Guests lift plates from this tray, and staff take it out to wash it. It is the loose top of a serving robot's shelf: three per robot, 600 a year.

Origin: centre of the shelf's top face, x forward.

- The shelf is a flat metal frame, 467 long and 264 wide, with three openings 80 long and 170 wide at x 0 and ±120, and one of 24 × 81 for each block named below.
- Walls stand at x ±235.5. The arch around the shelf is 306 wide, and the tray must not stick out of it.
- Two plastic blocks, 20 × 80, will be solvent welded underneath at x ±187. They drop into the shelf and locate the tray, so leave flat ground there.

It carries 10 kg of dishes, spread or in one stack. At least 400 × 260 must be flat. Half a litre of spilt drink should stay in it, and plates must not slide off when the robot brakes.

A shallow pan with a raised rim holds both the plates and the spill. At 600 a year a forming tool pays where an injection mould would not, so I vacuum form it in ABS, which also takes the solvent-welded blocks.

The rim measures 466 × 304 mm, leaving 2.5 mm to each wall and 1 mm inside the arch on each side. Walls lean 3° to release from the tool, and the foot has a 5 mm outside radius that the sheet can follow and a cloth can wipe.

The pan is 35 mm high with a 2.1 mm wall. Inside, about 460 × 298 × 32.9 mm holds some 4.5 litres when level. The flat floor is 452 × 290 mm. With the shelves 190 mm apart, some 140 mm stay open above the rim. A plate 22 mm high lies 11 mm below the rim, so staff should leave a finger's width free beside it for the guest's hand.

Braking sets the height, because the drink runs forward into a wedge. At 0.5 m/s² its surface slopes by 0.05, and a pan 15 mm high, 12.9 mm deep inside, would hold 298 × 12.9² / (2 × 0.05) mm³, just half a litre. At 1.2 m/s², which the robot's brakes reach under full load, only some 0.2 litres would stay in; lightly loaded, it stops about twice as hard and would keep some 0.1. At that 2.4 m/s² the slope is 0.245, and the 35 mm pan holds 298 × 32.9² / (2 × 0.245) mm³, some 0.65 litres.

Half a litre then settles about 29 mm deep at the front wall, 4 mm below the rim. A surge climbs higher, so a hard stop may still spill. So the robot's ordinary starts and stops must be set to 0.4 m/s² at most, and begin gently, before it carries drinks.

At 0.4 m/s², half a litre settles nearly 12 mm deep at the front wall, and a surge of twice that still stays some 9 mm below the rim. A splash can go higher. So try it with half a litre from full speed, and lower the limit or the speed until all of it stays in.

The metal frame below carries the 10 kg; the ABS only bridges its openings. Corner radii are 30 mm at the front and 10 mm at the rear.

The model, in build123d:

```python
"""Tray."""

from math import radians, tan
from build123d import *

SKIN_DRAFT = 3
SKIN_R = 5
SKIN_LEAN = tan(radians(SKIN_DRAFT))
TRAY_T = 2.1
TRAY_HALF = 233
TRAY_W = 304
TRAY_H = 35  # half a litre settles below the rim even at 2.4 m/s2
TRAY_FRONT_R = 30
TRAY_REAR_R = 10


def level(z):
    return Plane.XY.offset(z)


def outline(corners):
    """A polygon; a corner's third number is its radius."""
    with BuildSketch() as sketch:
        turning = sum(a[0] * b[1] - a[1] * b[0] for a, b in zip(corners, [*corners[1:], corners[0]]))
        Polygon(*[c[:2] for c in corners][::1 if turning > 0 else -1], align=None)
        for corner in corners:
            if len(corner) > 2:
                fillet(sketch.vertices().sort_by_distance((*corner[:2], 0))[0], corner[2])
    return sketch.sketch


def tray_body(inset=0, height=TRAY_H):
    """A tray as a solid on z = 0: its outside, or with inset its hollow."""
    less = inset + (TRAY_H - inset) * SKIN_LEAN
    x, y = TRAY_HALF - less, TRAY_W / 2 - less
    front, rear = TRAY_FRONT_R - less, TRAY_REAR_R - less
    with BuildPart() as body:
        plan = outline([(x, -y, front), (x, y, front), (-x, y, rear), (-x, -y, rear)])
        extrude(level(inset) * plan, height - inset)
        draft(body.faces().filter_by(Axis.Z, reverse=True), level(inset), -SKIN_DRAFT)
        fillet(body.faces().sort_by(Axis.Z)[0].edges(), SKIN_R - inset)
    return body.part


with BuildPart() as tray:
    add(tray_body())
    add(tray_body(TRAY_T), mode=Mode.SUBTRACT)

result = tray.part
```
